Pivot for one side of a robot's wrist, with a drive shaft running through it.

- Datum: the wrist centre; distances run outward along the bend axis.
- Wrist bearing 6806 (30 x 42 x 7), from 22.5 to 29.5 mm, pressed into the wrist. A shim of about 0.5 mm on its outer side sets the preload.
- Forearm prong: bore 54 mm from 31.5 to 39; eight M2.5 threads on a 60 mm circle. Three cover screws (M3) and a 3 mm zeroing pin pass on the same circle.
- Drive shaft: two bearings 8 x 14 x 4, at 15.5 to 19.5 and 39.5 to 43.5, with a 9.9 mm spacer between them.
- Room inside 21.7 mm: 24 across, in a turning wrist.
- Loads: 650 N on the wrist bearing; 80 N of belt pull at 49 mm.
- 200 a year.

The wrist turns on the outside while the shaft spins inside, so both sets of seats belong in one turned piece on one axis.

From the inner end it steps up: 20 mm where the turning wrist leaves 24, a 29.99 mm journal for the wrist bearing, a 35 mm shoulder that presses on the shim, and 53.98 mm in the prong. The 66 mm flange is 2.5 mm thick and carries the screw and pin holes. When its eight screws are tightened, the shoulder loads the bearing through the shim.

The small bearings sit at the two ends, 24 mm apart between centres. The belt pulls 7.75 mm beyond the outer one, which then bears 80 x 31.75 / 24 = 106 N. Between them a 12 mm bore clears the spacer.

A ring-shaped groove, 7 mm deep, takes 29 g out of the thick middle. The loads are small, so 7075 is enough.

CAD program (CadQuery, mm):

```python
"""J6 stub."""

import math
import cadquery as cq


def polar(r, angle, centre=(0, 0)):
    return centre[0] + r * math.cos(math.radians(angle)), centre[1] + r * math.sin(math.radians(angle))


FORE_IN = 31.5
FORE_OUT = 39
WRIST_HALF = 30

CLEAR = {2.5: 2.9, 3: 3.4}
LEAD_IN = 0.4
SLIP = 0.02

BEARING = {"6806": (30, 42, 7), "MR148": (8, 14, 4)}
MITRE_BACK = 14
SHIM = 0.5


def seat_d(bearing):
    """The bore that a bearing is pressed into: N7."""
    od = BEARING[bearing][1]
    return od - (0.015 if od > 40 else 0.01)


WRIST_PILOT, WRIST_PCD, WRIST_FLANGE, BEARING_FACE = 54, 60, FORE_OUT + 2.5, WRIST_HALF - 0.5
INPUT_BEARING = 39.5
J5_ZERO = polar(WRIST_PCD / 2, 135)  # with the wrist straight, a 3 mm pin passes the stub and the left prong into it
MITRE_SEAT = MITRE_BACK + SHIM  # a shim behind each mitre gear sets their mesh
J6_BEARING, CROSS_BEARING = BEARING_FACE - BEARING["6806"][2], MITRE_SEAT + 1

TOP = INPUT_BEARING + 4
SEAT_R = seat_d("MR148") / 2
JOURNAL_R = (BEARING["6806"][0] - 0.01) / 2
PILOT_R = (WRIST_PILOT - SLIP) / 2
FLANGE_R = (WRIST_PCD + 6) / 2
BORE_BREAK = 0.3

# the half section as (radius, z), with its outer corners broken
profile = [
    (10 - LEAD_IN, CROSS_BEARING), (10, CROSS_BEARING + LEAD_IN),
    (10, J6_BEARING),
    (JOURNAL_R - LEAD_IN, J6_BEARING), (JOURNAL_R, J6_BEARING + LEAD_IN),
    (JOURNAL_R, BEARING_FACE + SHIM),
    (17.5 - LEAD_IN, BEARING_FACE + SHIM), (17.5, BEARING_FACE + SHIM + LEAD_IN),
    (17.5, FORE_IN),
    (PILOT_R - LEAD_IN, FORE_IN), (PILOT_R, FORE_IN + LEAD_IN),
    (PILOT_R, FORE_OUT),
    (FLANGE_R - LEAD_IN, FORE_OUT), (FLANGE_R, FORE_OUT + LEAD_IN),
    (FLANGE_R, WRIST_FLANGE - LEAD_IN), (FLANGE_R - LEAD_IN, WRIST_FLANGE),
    (9.5, WRIST_FLANGE),
    (9.5, TOP - LEAD_IN), (9.5 - LEAD_IN, TOP),
    (SEAT_R + LEAD_IN, TOP), (SEAT_R, TOP - LEAD_IN),
    (SEAT_R, INPUT_BEARING - 0.1),
    (6 + BORE_BREAK, INPUT_BEARING - 0.1), (6, INPUT_BEARING - 0.1 - BORE_BREAK),
    (6, CROSS_BEARING + 4 + BORE_BREAK), (6 + BORE_BREAK, CROSS_BEARING + 4),
    (SEAT_R, CROSS_BEARING + 4),
    (SEAT_R, CROSS_BEARING + LEAD_IN), (SEAT_R + LEAD_IN, CROSS_BEARING),
]
blank = cq.Workplane("XZ").polyline(profile).close().revolve(360, (0, 0, 0), (0, 1, 0))

flange = cq.Workplane("XY", origin=(0, 0, WRIST_FLANGE))
recess = flange.circle(48 / 2).circle(21 / 2).extrude(-7)

# the flange's own screws, then the cover's and the pin
wrist_screws = flange.polarArray(WRIST_PCD / 2, 22.5, 360, 8).circle(CLEAR[2.5] / 2).extrude(-2.5)
tip_screws = (
    flange.pushPoints([polar(WRIST_PCD / 2, angle) for angle in (90, 180, 270)] + [(-J5_ZERO[0], J5_ZERO[1])])
    .circle(CLEAR[3] / 2)
    .extrude(-2.5)
)

result = blank.cut(recess).cut(wrist_screws).cut(tip_screws)
```
